- Closes the vehicle side of a wheel motor and turns with the wheel. z = 0 is the wheel's middle, + toward the vehicle.
- Rim: 122 H7 bore, z 22 to 28; end face at z = 28; six M4 threads on a 130 circle; outside 138.
- 6004-2RS C4 bearing, 42 x 12, z 26 to 38. It locates the wheel both ways and carries 860 N. A circlip on the shaft, 28 across its lugs, holds the inner ring at z = 38; it is fitted from outside, before the seal.
- Shaft 20, with a 35 x 7 lip seal outside the bearing.
- Inside, wires and a fixed board reach z = 33.5 between radius 27 and 53. Loose sleeves may touch the cover.
- The vehicle's clamp starts at z = 53.
- It should shed much of the motor's 50 W, at a crawl too.
- Hosed floors, IP65.
- Dealers must be able to part it from the rim.
- 3,000 a year.

This cover is a bearing housing and a radiator. Die-cast A380 gives both in one shot, with at least 2.5° of draft; the seats are turned afterwards.

24 fins, 8 mm high, raise the plate's surface from about 80 to 185 cm². They stand outside, so the inside stays smooth where wires lie, 2.5 mm beyond the board. The plate is 3 mm thick.

At a crawl this falls short. In still air the cover's whole outside, about 280 cm², sheds some 14 W when it is 50 K warmer than the air (at 10 W/m²K), little more than a quarter of the 50 W. Fins can't cure that in the room there is: 12 mm high, they would end 2 mm short of the clamp and add only some 50 cm², or 2.5 W, and more of them would choke the air, as they already stand under 5 mm apart at their inner ends. The other 36 W must leave through the wheel's far side and through the shaft into the clamp. Until a heat run at a crawl shows that they do, the drive must hold the motor's rms torque there, taken over a few minutes, to half its lasting torque, which makes about 12.5 W. Short peaks to start and to brake stay allowed within that mean. The lead engineer has to choose: live with this limit unless the heat run lifts it, or have the vehicle blow air over the cover. At 25 W/m²K the cover would shed 35 W, and the heat run would have to vouch for the other 15 W only.

The bearing is pressed 0.05 mm tight, because the load travels round its outer ring. That closes the raceway by up to 0.02 mm, which the C4 play allows. It sits between a shoulder and a circlip groove, so it takes side forces both ways. The spigot centres the cover in the rim and holds an O-ring, inside the screw circle, so the screw holes need no seal. The nose ends at z = 47.5, 5.5 mm short of the clamp. Two M4 threads between the screws push the rim off.

The part in FreeCAD (millimetres):

```python
"""Back cover."""

import math
import FreeCAD as App
import Part
from FreeCAD import Vector

LEAD = 0.5  # lead-in chamfer of seats and spigots
EDGE = 0.3  # lead-ins and corners of small features
SLIP = 0.04  # clearance of the spigot
OUTER_FIT = 0.05  # interference of the bearing's seat, which is held to H6: at 50 K warmer 0.02 of grip is left, and the loosest pair is still tight
CAST_DRAFT = 2.5
RIM_W = 56
RIM_Z = RIM_W / 2
COVER_SEAT_D = 122
STATOR_BORE = 65
COVER_BEARING = (20, 42, 12)
COVER_BEARING_Z = 26
COVER_SHOULDER_Z = COVER_BEARING_Z + COVER_BEARING[2]
SEAL = (20, 35, 7)  # DIN 3760 AS: closed face and dust lip outside, grease between the lips
CORD_GROOVE_W = 2.1
CORD_GROOVE_DEPTH = 1.2
SPIGOT_Z, CORD_Z = 22, 24.7  # end of the spigot and middle of its groove
CAP_D = 137.8
CAP_HOLE_ANGLE = 78
SCREW_D = 4
SCREW_HOLE = 4.5
FLANGE_T = 4
SCREW_Z = RIM_Z + FLANGE_T
COVER_PCD, COVER_SCREWS = 130, 6
COVER_JACKS, COVER_JACK_ANGLE = 2, CAP_HOLE_ANGLE + 180 / COVER_SCREWS  # M4 threads in which two screws push the rim off
COVER_FLOOR_Z, COVER_WALL, COVER_POCKET_D, COVER_FILLET = 36, 3, 114, 1.5  # smooth inside, where the wires lie
COVER_STEP_D, COVER_PLATE_D = 120.5, 117
COVER_BOSS_D, COVER_BOSS_Z, COVER_NOSE_D, COVER_NOSE_Z, COVER_HOLE_D = 51, 20, 41, 47.5, 31
FINS, FIN_W, FIN_H, FIN_RADII, FIN_FILLET = 24, 2.6, 8, (27.5, 56), 0.8  # stiffen the cover and shed the motor's heat
COVER_PLATE_Z, SEAL_Z = COVER_FLOOR_Z + COVER_WALL, COVER_NOSE_Z - SEAL[2]
COVER_CLIP = (44.5, 1.75, 4.1, 5.9, 2.5)  # DIN 472 42 x 1.75, before its outer ring
CLIP_PLAY = 0.1
COVER_GROOVE = (COVER_CLIP[0], COVER_BEARING_Z - COVER_CLIP[1], COVER_BEARING_Z + CLIP_PLAY)

AXIS = Vector(0, 0, 1)


def tan(degrees):
    return math.tan(math.radians(degrees))


def half_section(*corners):
    """A face to revolve, through corners (diameter, z) or (diameter, z, fillet radius)."""
    points = [Vector(d / 2, 0, z) for d, z, *_ in corners]
    ends, arcs = [], []
    for i, (d, z, *radius) in enumerate(corners):
        point = points[i]
        if not radius:
            ends.append((point, point))
            arcs.append([])
            continue
        back = (points[i - 1] - point).normalize()
        ahead = (points[(i + 1) % len(points)] - point).normalize()
        half = back.getAngle(ahead) / 2
        reach = radius[0] / math.tan(half)
        middle = point + (back + ahead).normalize() * (radius[0] / math.sin(half) - radius[0])
        start, end = point + back * reach, point + ahead * reach
        ends.append((start, end))
        arcs.append([Part.Arc(start, middle, end).toShape()])
    edges = []
    for i, arc in enumerate(arcs):
        edges += [Part.LineSegment(ends[i - 1][1], ends[i][0]).toShape(), *arc]
    return Part.Face(Part.Wire(edges))


def revolve(section):
    return section.revolve(Vector(0, 0, 0), AXIS, 360)


def band(bore, outside, z0, z1):
    """The half section of a plain ring."""
    return half_section((bore, z0), (outside, z0), (outside, z1), (bore, z1))


def circles(piece, *places):
    """The round edges of a piece at places (diameter, z)."""
    return [edge for edge in piece.Edges if isinstance(edge.Curve, Part.Circle)
            and any(abs(2 * edge.Curve.Radius - d) < 1e-3 and (edge.Curve.Center - Vector(0, 0, z)).Length < 1e-3 for d, z in places)]


def cord_groove(seat_d, z):
    return band(seat_d - 2 * CORD_GROOVE_DEPTH, seat_d, z - CORD_GROOVE_W / 2, z + CORD_GROOVE_W / 2)


def cover_pocket():
    """The cast hollow round the back cover's bearing boss"""
    slope, mouth, depth = 2 * tan(CAST_DRAFT), COVER_BOSS_Z - 1, COVER_FLOOR_Z - COVER_BOSS_Z
    return revolve(half_section((COVER_BOSS_D - slope, mouth), (COVER_POCKET_D + slope, mouth),
                                (COVER_POCKET_D - slope * depth, COVER_FLOOR_Z, COVER_FILLET),
                                (COVER_BOSS_D + slope * depth, COVER_FLOOR_Z, COVER_FILLET)))


def cover_back():
    """Corners of the back cover's cast outside, from the screw flange in to the seal's boss"""
    return [(COVER_STEP_D, SCREW_Z, 1), (COVER_PLATE_D, COVER_PLATE_Z, COVER_FILLET), (COVER_BOSS_D, COVER_PLATE_Z, COVER_FILLET),
            (COVER_NOSE_D + 1, SEAL_Z + 2, COVER_FILLET), (COVER_NOSE_D, COVER_NOSE_Z, COVER_FILLET)]


def cooling_fin():
    """One drafted fin with round ends, along +x"""
    root = FIN_W / 2
    tip = root - FIN_H * tan(1.5 * CAST_DRAFT)
    inner, outer = FIN_RADII[0] + root, FIN_RADII[1] - root
    z0, z1 = COVER_PLATE_Z, COVER_PLATE_Z + FIN_H
    profile = Part.makePolygon([Vector(inner, -root, z0), Vector(inner, root, z0), Vector(inner, tip, z1),
                                Vector(inner, -tip, z1), Vector(inner, -root, z0)])
    fin = Part.Face(profile).extrude(Vector(outer - inner, 0, 0))
    ends = []
    for x, angle in (inner, 90), (outer, -90):
        centre = Vector(x, 0, z0)
        ends.append(Part.makeCone(root, tip, FIN_H, centre, AXIS, 180).rotated(centre, AXIS, angle))
    return fin.multiFuse(ends).removeSplitter()


def finned(section):
    """The back cover's body, with radial fins on its plate"""
    fin = cooling_fin()
    fins = [fin.rotated(Vector(0, 0, 0), AXIS, CAP_HOLE_ANGLE + i * 360 / FINS) for i in range(FINS)]
    body = revolve(section).multiFuse(fins).removeSplitter()
    roots = [edge for edge in body.Edges if len(edge.Vertexes) == 2
             and all(abs(vertex.Z - COVER_PLATE_Z) < 1e-3 for vertex in edge.Vertexes)]
    return body.makeFillet(FIN_FILLET, roots)


def holes(diameter, count, start_angle):
    """Drills through the screw flange, on the cover's pitch circle"""
    drill = Part.makeCylinder(diameter / 2, FLANGE_T + 2, Vector(COVER_PCD / 2, 0, RIM_Z - 1))
    return [drill.rotated(Vector(0, 0, 0), AXIS, start_angle + i * 360 / count) for i in range(count)]


spigot, seat = COVER_SEAT_D - SLIP, COVER_BEARING[1] - OUTER_FIT
pocket = cover_pocket()
body = finned(half_section((seat, COVER_BOSS_Z), (STATOR_BORE, COVER_BOSS_Z), (STATOR_BORE, SPIGOT_Z), (spigot, SPIGOT_Z), (spigot, RIM_Z),
                           (CAP_D, RIM_Z), (CAP_D, SCREW_Z), *cover_back(), (SEAL[1], COVER_NOSE_Z), (SEAL[1], SEAL_Z),
                           (COVER_HOLE_D, SEAL_Z), (COVER_HOLE_D, COVER_SHOULDER_Z), (seat, COVER_SHOULDER_Z)))
cover = body.cut(pocket)
cover = cover.makeChamfer(LEAD, circles(cover, (spigot, SPIGOT_Z), (seat, COVER_BOSS_Z), (SEAL[1], COVER_NOSE_Z)))
cover = cover.makeChamfer(EDGE, circles(cover, (CAP_D, SCREW_Z)))
cover = cover.cut(revolve(cord_groove(COVER_SEAT_D, CORD_Z)))
cover = cover.cut(revolve(band(COVER_HOLE_D, *COVER_GROOVE)))
cover = cover.cut(holes(SCREW_HOLE, COVER_SCREWS, CAP_HOLE_ANGLE))
cover = cover.cut(holes(SCREW_D, COVER_JACKS, COVER_JACK_ANGLE))

result = cover
Part.show(result)
```
